The exposure lens of a mask aligner lies flat side down in a round cell, and something must keep it there while its housing starts and stops. The lens is 82 mm across and weighs 63 g; its upper face is convex, with a radius of about 242 mm. The cell's bore is 82.2 mm. From the lens's upper rim to the cell's top face is 16 mm, and there a flat plate with a 79 mm hole closes the cell. Ultraviolet light passes down through the middle and needs 78 mm clear. Yearly need: 100.

The lens already rests on its ledge by its own weight, 0.6 N, so the part only has to fill the space above its rim. A plain ring does that without a thread in the cell or a spanner near the glass.

It is 15.8 mm high and 82 mm outside, which leaves 0.1 mm all round in the bore. The 79 mm inside matches the plate's hole and keeps the light free, so the wall is 1.5 mm.

The full 16 mm would leave no play under the plate: if the ring or the lens's rim comes out 0.1 mm too thick, the plate's screws press on the glass and can chip it. So the ring's top face lies 0.2 mm below the plate, which leaves room for 0.1 mm too much on both. The lens still lies on its ledge by its weight, and can lift by no more than a few tenths.

The lower face is bevelled: its inner edge lies 0.3 mm higher than its outer one. Over the same 1.5 mm the glass rises by about 0.25 mm, so the ring touches only at the rim and not on the polished face further in.

Such a thin ring is turned from aluminium tube, which saves boring out a solid disc. It is anodised black, as its inner wall stands beside the beam.

The part in build123d (millimetres):

```python
"""Lens spacer. Holds the front lens down by its rim."""

from build123d import *

CELL_H = 21
LENS_D = 82
LENS_PLAY = 0.2  # under the plate, whose screws must not press on the glass


def outline(corners, mode=Mode.ADD):
    """A polygon in the open sketch; a third number rounds that corner."""
    with BuildSketch() as shape:
        with BuildLine():
            Polyline(*[tuple(c[:2]) for c in corners], close=True)
        make_face()
        for u, v, radius in [c for c in corners if len(c) == 3 and c[2]]:
            fillet(shape.vertices().sort_by_distance((u, v, 0))[0], radius)
    add(shape.sketch, mode=mode)


def turned(*profile, mode=Mode.ADD):
    """A profile of (diameter, z), revolved about Z."""
    with BuildSketch(Plane.XZ) as section:
        outline([(c[0] / 2, *c[1:]) for c in profile])
    revolve(section.sketch, Axis.Z, mode=mode)


rim = 5 - CELL_H
with BuildPart() as spacer:
    turned((LENS_D, rim), (LENS_D, -LENS_PLAY), (LENS_D - 3, -LENS_PLAY), (LENS_D - 3, rim + 0.3))

result = spacer.part
```
